- The clear pane in a steel lathe guard. It stops chips and coolant, not thrown workpieces, and the user must be able to replace it.
- It lies inside the hood, against three flat facets, each 108 mm long and 23.5 degrees from the next. The sheet is 3 mm thick, 203.2 mm wide, with 6 mm inside bend radii.
- Datum: each facet's upper bend, at mid-width. The opening is 152.4 mm wide, from 29.5 mm down the first facet to 71.5 mm down the third.
- The hood has ten holes for M6 screws, in pairs: first facet, 59 mm to each side at 16 mm down and 88.9 mm at 52; second, 88.9 mm at 63.5; third, 88.9 mm at 54 and 59 mm at 87.
- Temperature swing: 30 K. Yearly need: 400.

Chips strike it and people look through it, so it is polycarbonate, 6.35 mm thick. One strip covers all three facets without a joint. It is sawn to the hood's width and bent hot over a form in two places, to an inside radius of 12.7 mm, twice the thickness. The outside radius of 19 mm is larger than the steel's 6 mm, so the bends do not foul the hood.

The pane stops 4 mm short of the outer bends, and overlaps the opening by at least 25 mm on every side.

Polycarbonate grows more than steel: over the 287 mm of strip between the first and last holes, 30 K makes about 0.5 mm of difference. Holes of 7.5 mm for M6 screws allow for it. They are drilled after bending, in a jig, because hot bending does not place them closely enough to meet the hood's.

CAD program (build123d, mm):

```python
"""Window."""

from math import radians, tan
from build123d import *

SHEET = 3
WIDTH = 203.2
FACET_L = 108
BEND = 23.5
OPENING_W = 152.4
SIDE_X, END_X = (WIDTH + OPENING_W) / 4, 59
WINDOW_ROWS = [(0, END_X, 16), (0, SIDE_X, 52), (1, SIDE_X, 63.5), (2, SIDE_X, 54), (2, END_X, 87)]  # facet, x, down the facet
PANE_T, PANE_R, PANE_MARGIN = 6.35, 12.7, 4
PANE_HOLE = 7.5  # room for the polycarbonate to grow
FACETS = [Rot(BEND, 0, 0)]
for _ in range(3):
    FACETS.append(FACETS[-1] * Pos(0, -FACET_L) * Rot(BEND, 0, 0))
WINDOW_SCREWS = [FACETS[facet] * Pos(side * x, -down) for facet, x, down in WINDOW_ROWS for side in (-1, 1)]


def side_view(frame, y=0, z=0):
    """A point of a frame, as seen along the hood's width."""
    point = (frame * Pos(0, y, z)).position
    return point.Y, point.Z


def bent_section(corners, radii, thickness):
    """The section of a bent strip that lies to the left of its corners."""
    with BuildSketch() as section:
        with BuildLine():
            FilletPolyline(corners, radius=radii)
            offset(amount=thickness, side=Side.LEFT)
        make_face()
    return section.sketch


mitre = SHEET * tan(radians(BEND / 2))
corners = [side_view(FACETS[0], -PANE_MARGIN, -SHEET), side_view(FACETS[1], -mitre, -SHEET),
           side_view(FACETS[2], -mitre, -SHEET), side_view(FACETS[2], PANE_MARGIN - FACET_L, -SHEET)]
with BuildPart() as window:
    with BuildSketch(Plane.YZ):
        add(bent_section(corners, PANE_R + PANE_T, PANE_T))
    extrude(amount=WIDTH / 2, both=True)
    with Locations(*WINDOW_SCREWS):
        Hole(PANE_HOLE / 2, 2 * PANE_T)

result = window.part
```
